This is the air cylinder on top of a two-component glue valve. Heights are from the valve body's top face, which is 32 x 60 mm. Two needles of 4 mm rise from it, 5 mm either side of the centre along the 60. Two 4 mm dowels stand 5 mm proud at 22 mm either side.

The needles hang from a piston 23.9 mm in diameter and 9 high, which an O-ring seals in its bore. Its underside rests at 29 mm and must stop after 6 mm of downward travel. A disc 20.4 mm wide and 1.5 thick is fixed under it. A return spring, 20 mm outside and 22.5 long at rest, pushes up on that disc. Air at up to 0.7 MPa enters above the piston by an M5 elbow on a broad side. A flat cap closes the top with an O-ring 29 mm outside. Long screws at 11 and 22 mm from the centre tie cap to body. An M4 earth screw ends here. 60 a year.

Everything follows from the stack of piston and spring. The rested disc's underside is at 27.5 mm, so a 22.5 mm spring stands on a floor 5 mm thick. The spring's bore is 21 mm, which also passes the disc. Above it the piston's bore of 24 mm begins at 23 mm, and that step stops the piston after its 6 mm.

The air port is centred at 42 mm, just above the rested piston's top at 38. A total height of 47 mm leaves metal over the port and a flat face for the cap's O-ring. The piston's own O-ring, 24.5 mm outside when free, passes the port on its way in. There it can bulge 0.25 mm into the port, and a sharp edge can cut it, so the port's edge in the bore is rounded by 0.3 mm.

The block keeps the body's 32 x 60 mm outline, milled from 6061-T6. The thinnest wall round the bore is 4 mm, so hoop stress is 0.7 x 12 / 4 = 2.1 MPa. It also gives the M5 thread its length, 3.7 mm up to the rounded edge.

Four 4.5 mm holes pass the tie screws and two the needles. Dowel seats are 6 mm deep. An M4 thread, 8 mm deep in the broad side opposite the air port, takes the earth screw. A 2 mm hole just above the floor vents the spring side and shows any leak.

The part in build123d (millimetres):

```python
"""Valve cylinder. The valve body's top face is z = 45 here, so heights are 45 mm more than in the brief."""

import math
from build123d import *

def grid(us, vs):
    return [(u, v) for u in us for v in vs]


def pair(half, middle=0):
    return (middle - half, middle + half)


G18, G14, G38, G12, G34 = 9.73, 13.16, 16.66, 20.96, 26.44  # pipe threads G1/8 to G3/4
PITCH = {3: 0.5, 4: 0.7, 5: 0.8, 6: 1, 8: 1.25, 10: 1.5, 12: 1.75, 16: 2, 20: 1.5, 36: 1.5,
         G18: 0.907, G14: 1.337, G38: 1.337, G12: 1.814, G34: 1.814}
CLEAR = {3: 3.4, 4: 4.5, 5: 5.5, 6: 6.6, 8: 9, 10: 11}
LEAD_IN = 0.5
VALVE_HALF = (16, 30)
VALVE_H = 45
CYLINDER_TOP = 92
NEEDLE_Y = 5
PISTON_Z = (74, 83)
PISTON_D = 24
VALVE_STROKE = 6
AIR_Z = 87
VALVE_EARTH = (-15, 60)
TIE_SCREWS = grid(pair(11), pair(22))
VALVE_DOWELS = grid([0], pair(22))
AIM = {"+z": Rot(0, 0, 0), "-z": Rot(180, 0, 0), "+x": Rot(0, 90, 0), "-x": Rot(0, -90, 0), "+y": Rot(-90, 0, 0), "-y": Rot(90, 0, 0)}
CUT, MIDDLE = Mode.SUBTRACT, [(0, 0)]


def point(axis, level, at):
    k = "xyz".index(axis[-1])
    return (*at[:k], level, *at[k:])


def rod(d, span, axis="z", at=MIDDLE, mode=Mode.ADD):
    with Locations(*[Pos(point(axis, sum(span) / 2, p)) * AIM["+" + axis] for p in at]):
        Cylinder(d / 2, abs(span[1] - span[0]), mode=mode)


def bore(d, span, axis="z", at=MIDDLE):
    rod(d, span, axis, at, CUT)


def tapped(size, face, depth, axis="z", at=MIDDLE):
    """A blind thread from face, with the tap drill running on under it."""
    drill = round(size - PITCH[size], 1)
    bore(size, (face, face + depth), axis, at)
    bore(drill, (face, face + depth + math.copysign(2.5 * PITCH[size], depth)), axis, at)


def seat(d, face, depth, axis="z", at=MIDDLE):
    """A fitting bore with a lead-in at its mouth."""
    bore(d, (face, face + depth), axis, at)
    with Locations(*[Pos(point(axis, face, p)) * AIM[("+" if depth > 0 else "-") + axis] for p in at]):
        Cone(d / 2 + LEAD_IN, d / 2, LEAD_IN, align=(Align.CENTER, Align.CENTER, Align.MIN), mode=CUT)


def outline(corners):
    """A sketch through corners (u, v), or (u, v, radius) where they are rounded."""
    with BuildSketch() as sketch:
        with BuildLine():
            Polyline(*[c[:2] for c in corners], close=True)
        make_face()
        for u, v, radius in (c for c in corners if len(c) > 2 and c[2]):
            fillet(sketch.vertices().sort_by_distance((u, v, 0))[0], radius)
    return sketch.sketch


def oblong(u, v, radius=0):
    return [(u[0], v[0], radius), (u[1], v[0], radius), (u[1], v[1], radius), (u[0], v[1], radius)]


def prism(section, span, axis="z", mode=Mode.ADD):
    low, high = sorted(span)
    plane = {"x": Plane.YZ.offset(low), "y": Plane.XZ.offset(-low), "z": Plane.XY.offset(low)}[axis]
    sketch = outline(section) if isinstance(section, list) else section
    extrude(plane * sketch, high - low, dir=point(axis, 1, (0, 0)), mode=mode)


NEEDLES_AT = grid([0], pair(NEEDLE_Y))
SPRING_FLOOR = 50
SPRING_D = 20


def valve_slab(span):
    prism(oblong(pair(VALVE_HALF[0]), pair(VALVE_HALF[1]), 2), span)


span = (VALVE_H, CYLINDER_TOP)
with BuildPart() as cylinder:
    valve_slab(span)
    with Locations(Rot(0, 0, 90)):  # keeps the seam of the bore's face clear of the air port, whose edge is rounded
        seat(PISTON_D, CYLINDER_TOP, PISTON_Z[0] - VALVE_STROKE - CYLINDER_TOP)
    bore(SPRING_D + 1, (SPRING_FLOOR, CYLINDER_TOP))
    bore(CLEAR[4], span, at=NEEDLES_AT + TIE_SCREWS)
    seat(4, VALVE_H, 6, at=VALVE_DOWELS)
    bore(5, (0, VALVE_HALF[0]), "x", [(0, AIR_Z)])
    fillet(edges(Select.LAST).filter_by_position(Axis.X, *pair(LEAD_IN, PISTON_D / 2)), 0.3)  # the piston's O-ring passes this edge
    bore(2, (0, VALVE_HALF[0]), "x", [(0, SPRING_FLOOR + 2)])  # vent and weep hole
    tapped(4, -VALVE_HALF[0], 8, "x", [VALVE_EARTH])

result = cylinder.part
```
